Close the open rear of a motor's driver cap, so that fingers and swarf stay off the circuit board. From the cap's centre, with the plugs leaving at the bottom, its rim is 56.4 mm square. The two lower corners are chamfered 2 mm; the two upper ones are notched 9.2 mm square, each notch's inner corner rounded to a radius of 4.6 mm. The cavity is 39 mm wide. M3 threads, 7 mm deep, lie at (-23.5, 15), (15, 23.5), (23.5, -16) and (-23.5, -16), and an M2 thread, 5 mm deep, at (-8.5, 23.5). In the cavity the tallest connector ends 2.3 mm below the rim; a plug at the lower edge ends 0.8 mm below it. A thumb may press with 50 N. The cap sits on a lab bench machine; 50 are needed a year.

Nothing stands above the rim, so a flat plate is enough, and a laser cuts its outline and holes in one go. I use 2 mm 6061. A thumb's 50 N in the middle of the 39 mm span bends it by some 0.03 mm, far from the 2.3 mm down to the connectors.

The outline follows the cap's, notches included, so no edge stands proud. Four 3.4 mm holes and one of 2.4 mm give the screws a little play over the threads. The holes beside the notches keep 2.3 mm of metal. The lower edge runs straight across the plugs' openings and closes them from above.

The part in CadQuery (millimetres):

```python
"""XY lid."""

import cadquery as cq

CLEARANCE = {2: 2.4, 3: 3.4}
NEMA23 = dict(side=56.4, bolts=47.14, notch=4.6)
CAP_BACK = -28.2
LID_T = 2
CAP_CHAMFER = 2
LID_HOLES, LID_SMALL_HOLE = [(-23.5, 15), (15, 23.5), (23.5, -16), (-23.5, -16)], (-8.5, 23.5)

# The room for the flange screws' heads
notch_at = NEMA23["bolts"] / 2 + 10 - NEMA23["notch"]
notches = (
    cq.Workplane("XY")
    .pushPoints([(-notch_at, notch_at), (notch_at, notch_at)])
    .rect(20, 20)
    .extrude(LID_T)
    .edges("|Z")
    .fillet(NEMA23["notch"])
)

lid = (
    cq.Workplane("XY", origin=(0, CAP_BACK, 0))
    .box(NEMA23["side"], NEMA23["side"] / 2 - CAP_BACK, LID_T, centered=(True, False, False))
    .edges("|Z")
    .chamfer(CAP_CHAMFER)
    .cut(notches)
)
lid = lid.cut(cq.Workplane("XY").pushPoints(LID_HOLES).circle(CLEARANCE[3] / 2).extrude(LID_T))
lid = lid.cut(cq.Workplane("XY").pushPoints([LID_SMALL_HOLE]).circle(CLEARANCE[2] / 2).extrude(LID_T))

result = lid
```
